- A hold-down clamp on a mitre saw needs an arm between its post and its pressing screw.
- Post: vertical, 13.9 mm diameter. The arm slides and swings on it, and is fixed at any height by an M6 x 12 wing screw, turned by hand from the end away from the work.
- Pressing screw: M10, vertical, 73 mm from the post's axis. The arm is its nut.
- Load: 1,500 N upward at the M10 screw.
- Dust, and knocks from timber.
- Quantity: 4,000 a year, with no budget for a forging or casting tool.

With no tool to pay for, I saw the arm from 20 x 22 mm S355 bar with rounded edges, drill and tap it in a jig, tumble it and blacken it.

The weak section is at the post's bore. A reamed 14 mm hole leaves two walls of 3 mm, 22 mm high, with a section modulus of 6 x 22² / 6 = 484 mm³, or 449 mm³ once the 2 mm rounded edges are taken off. Taking the whole 1,500 N x 73 mm there gives 244 MPa, against a yield of 345 MPa for S355 over 16 mm thick. Laid flat, the bar would be stronger here, with walls of 4 mm and 502 mm³. It stands with its 22 mm side upright because that gives the post a longer bearing and the M10 screw 22 mm of thread.

The bar is 99 mm long. It runs 9 mm past the M10 hole's axis, which leaves 4 mm of metal. On the other side it runs 17 mm past the post's axis, which leaves 10 mm of metal for the M6 thread. That hole enters the end face at mid-height, where bending stress is least, and breaks into the bore so that the wing screw bears on the post.

CAD program (FreeCAD, mm):

```python
"""Clamp arm."""

import FreeCAD as App
import Part
from FreeCAD import Vector

POST_D = 14
CLAMP_REACH = 73
CLAMP_H = 22

CLAMP_W, CLAMP_ENDS = 20, (-CLAMP_REACH - 9, 17)

arm = Part.makeBox(
    CLAMP_W,
    CLAMP_ENDS[1] - CLAMP_ENDS[0],
    CLAMP_H,
    Vector(-CLAMP_W / 2, CLAMP_ENDS[0], -CLAMP_H / 2),
)
long_edges = [e for e in arm.Edges if e.BoundBox.YLength > 1]
arm = arm.makeFillet(2, long_edges)

post_hole = Part.makeCylinder(POST_D / 2, CLAMP_H + 2, Vector(0, 0, -CLAMP_H / 2 - 1))
clamp_hole = Part.makeCylinder(5, CLAMP_H + 2, Vector(0, -CLAMP_REACH, -CLAMP_H / 2 - 1))
end_hole = Part.makeCylinder(3, 13, Vector(0, CLAMP_ENDS[1], 0), Vector(0, -1, 0))

result = arm.cut(post_hole).cut(clamp_hole).cut(end_hole)
Part.show(result)
```
